- Holds a sliding hook and its spring against the inside of a steel cover, and stops the hook at both ends of a 5 mm travel.
- Datum: the first of three 4.2 mm rivet holes in the cover; x right, y down, z into the box. The others are at (57, 0) and (0, 33.5).
- The hook's flat lies on the cover from x = 15.5 to 46.5 at rest, and slides left.
- Its 2.5 mm thick blade stands at y = 17. A tang, z = 19 to 25, sticks out to the left as far as x = 5.5. A bolt, z = 17 to 27, sticks out to the right as far as x = 72; beyond x = 60 its nose reaches z = 37.
- Spring: 10 mm outside, axis at z = 22, left end at x = 10.5, 11 to 14 N.
- A pull on the cover makes the bolt press inward with about 290 N near x = 47.
- Hook and spring are laid on the cover first.
- 1,500 needed yearly, indoors.

A hat section does the job: two walls 36 mm apart inside, a roof, and two feet on the cover. The hook's 31 mm flat then has its 5 mm of travel and stops on the walls. The left wall also seats the spring.

Each wall has a 3.2 mm slot for the 2.5 mm blade. The slots run out through the feet, because the bracket is lowered over a tang and a bolt that already stick out on both sides. The slots' floors sit 0.3 mm beyond the hook's edges and carry it.

The pull decides the steel. If the right foot takes all 290 N, its rivet 9.75 mm from the wall bends a strip 24.4 mm wide and 1.5 thick: 290 x 9.75 / 9.15 = 310 MPa. S355 stands that, with little to spare. The blank is laser-cut, formed with 1.5 mm inside radii and zinc plated.

The part in OpenSCAD (millimetres):

```openscad
// Interlock bracket.
// The brief's datum, on the cover's inside face, lies at [136, 55, 220.5] here; y runs up and z out of the box.

$fn = 96;

WIDTH = 432;
DEPTH = 222;
SHEET = 1.5;
PLATE = 2.5;
COVER_RIVETS = [[136, 55], [193, 55], [136, 21.5]];
RIVET_HOLE = 4.2;
BOX_X = WIDTH / 2 - 2 * SHEET;
RIM = DEPTH - SHEET;
HOOK_SPRING = [146.5, 38, 198.5];
HOOK_ROOM = 36;
RETURN_D = 10;
TANG = 6;
PLAY = 0.3;
CUT_PLAY = 0.7;  // where two laser-cut pieces slide in each other

function heading(a, b) = atan2(b[1] - a[1], b[0] - a[0]);
function normal(angle) = [-sin(angle), cos(angle)];

// Arc about a bend of the middle line, at a distance to the left of that line.
function bend(a, p, b, r, distance) =
    let (
        start = heading(a, p),
        u = (p - a) / norm(p - a),
        v = (b - p) / norm(b - p),
        turn = atan2(cross(u, v), u * v),
        side = sign(turn),
        centre = p - u * r * tan(abs(turn) / 2) + side * r * normal(start),
        steps = ceil($fn * abs(turn) / 360)
    )
    [for (i = [0 : steps]) centre + (distance - side * r) * normal(start + turn * i / steps)];

// One face of the sheet, from end to end.
function face(points, r, distance) =
    let (n = len(points) - 1)
    concat(
        [points[0] + distance * normal(heading(points[0], points[1]))],
        [for (i = [1 : n - 1]) each bend(points[i - 1], points[i], points[i + 1], r, distance)],
        [points[n] + distance * normal(heading(points[n - 1], points[n]))]
    );

// Section of bent sheet about its middle line.
module strip(points, t) {
    upper = face(points, t + t / 2, t / 2);
    lower = face(points, t + t / 2, -t / 2);
    polygon(concat(upper, [for (i = [len(lower) - 1 : -1 : 0]) lower[i]]));
}

module block(x, y, z) {
    translate([x[0], y[0], z[0]])
        cube([x[1] - x[0], y[1] - y[0], z[1] - z[0]]);
}

module holes(d, places, reach = 6) {
    for (place = places)
        translate(place)
            cylinder(d = d, h = 2 * reach, center = true);
}

at = HOOK_SPRING;
foot = RIM - SHEET / 2;
left = at[0] - SHEET / 2;
right = at[0] + HOOK_ROOM + SHEET / 2;
roof = at[2] - 13;

module bracket() {
    difference() {
        translate([0, at[1], 0])
            rotate([90, 0, 0])
                linear_extrude(height = 2 * 26, center = true)
                    strip([
                        [COVER_RIVETS[0][0] - 8, foot],
                        [left, foot],
                        [left, roof],
                        [right, roof],
                        [right, foot],
                        [COVER_RIVETS[1][0] + 8, foot]
                    ], SHEET);
        for (slot = [[[0, at[0] + 1], TANG / 2], [[right - 2, BOX_X], RETURN_D / 2]])
            block(
                slot[0],
                [at[1] - (PLATE + CUT_PLAY) / 2, at[1] + (PLATE + CUT_PLAY) / 2],
                [at[2] - slot[1] - PLAY, DEPTH]
            );
        holes(RIVET_HOLE, [for (p = COVER_RIVETS) [p[0], p[1], RIM]]);
    }
}

bracket();
```
